An exoskeleton carries its battery and electronics in a flat box behind the wearer's back. Two of these brackets, one at each side, hold the box off the pelvis bar.

- Pelvis bar: flat rear face, 40 mm high. Two M4 screws come through it from the front, 11 mm above and below its middle.
- Box: its sheet-metal back lies 126 mm behind that face. Two M4 screws come through it from the rear, 50 mm above and below the same middle.
- Load: the box weighs 2.3 kg, with its centre about 155 mm behind the bar. Allow five times its weight for a stumble, shared by both brackets.
- Indoors, dry. Low weight matters, as it is worn.
- 40 a year.

All four screws lie in one upright plane, so a flat plate can do the job, with its threads in its edges. I cut it by laser from 8 mm 6061 and drill and tap the edges in a jig. Eight millimetres leaves 2 mm beside an M4 thread.

A full plate would be mostly idle metal. Two struts spread from a foot 32 high to ends 9 high, each at its own screw. The ends run level for 14 mm, so that the 10 mm thread and its deeper tap drill stay inside.

In a stumble each bracket takes 2.3 × 9.81 × 5 / 2 = 56 N. If each strut bends alone under half of that, it sees 28 N × 112 mm, plus 16 N × 38 mm from the box's overhang, or 3.8 N m at its root. The section there is about 7.8 × 8 mm, so that is some 47 MPa, far below what 6061-T6 bears. The corners where the struts turn are rounded by 4 to 6 mm, and the part is tumbled and anodised black.

The model, in OpenSCAD:

```openscad
// Unit arm.

$fn = 96;

PITCH = 0.7;  // of the M4 thread
PELVIS_FACE = -170;
PELVIS_H = 40;
PELVIS_T = 8;
UNIT_FRONT = -304;
UNIT_ARM_T = 8;
UNIT_ARM_FEET = [-11, 11];
UNIT_ARM_ENDS = [-50, 50];
UNIT_REACH = PELVIS_FACE - PELVIS_T - UNIT_FRONT;
eps = 0.01;

function unit(v) = v / norm(v);
function xy(c) = [c[0], c[1]];

// The points of an arc of radius r that rounds the corner at here.
function rounded(before, here, after, r) =
    let (
        back = unit(before - here),
        on = unit(after - here),
        half = acos(back * on) / 2,
        cut = r / tan(half),
        centre = here + unit(back + on) * r / sin(half),
        from = here + back * cut - centre,
        to = here + on * cut - centre,
        start = atan2(from[1], from[0]),
        sweep = atan2(from[0] * to[1] - from[1] * to[0], from * to),
        steps = ceil(abs(sweep) * $fn / 360)
    )
    [for (i = [0 : steps])
        let (a = start + sweep * i / steps)
        centre + r * [cos(a), sin(a)]];

// A face through corners [x, y] or [x, y, size]; size is the corner's radius.
module outline(corners) {
    n = len(corners);
    polygon([
        for (k = [0 : n - 1])
            let (c = corners[k])
            each len(c) > 2
                ? rounded(xy(corners[(k + n - 1) % n]), xy(c), xy(corners[(k + 1) % n]), c[2])
                : [c]
    ]);
}

module drilled(d, depth) {
    translate([0, 0, -depth])
        cylinder(d = d, h = depth + eps);
}

// A blind thread, with its tap drill two pitches deeper.
module tapped(d, depth) {
    drilled(d, depth);
    drilled(d - PITCH, depth + 2 * PITCH);
}

module unit_arm_blank() {
    low = UNIT_ARM_ENDS[0];
    high = UNIT_ARM_ENDS[1];
    foot = PELVIS_H / 2 - 4;
    end = UNIT_REACH;
    outline([
        [0, -foot],
        [14, -foot, 6],
        [end - 14, low - 4.5, 4],
        [end, low - 4.5],
        [end, low + 4.5],
        [end - 17, low + 4.5, 4],
        [15, -foot + 8, 4],
        [15, foot - 8, 4],
        [end - 17, high - 4.5, 4],
        [end, high - 4.5],
        [end, high + 4.5],
        [end - 14, high + 4.5, 4],
        [14, foot, 6],
        [0, foot]
    ]);
}

// Two struts from the pelvis bar to the back unit; its x runs rearward and its y up.
module unit_arm() {
    difference() {
        linear_extrude(height = UNIT_ARM_T)
            unit_arm_blank();
        for (h = UNIT_ARM_FEET)
            translate([0, h, UNIT_ARM_T / 2])
                rotate([0, -90, 0])
                    tapped(4, 10.1);
        for (h = UNIT_ARM_ENDS)
            translate([UNIT_REACH, h, UNIT_ARM_T / 2])
                rotate([0, 90, 0])
                    tapped(4, 10.1);
    }
}

unit_arm();
```
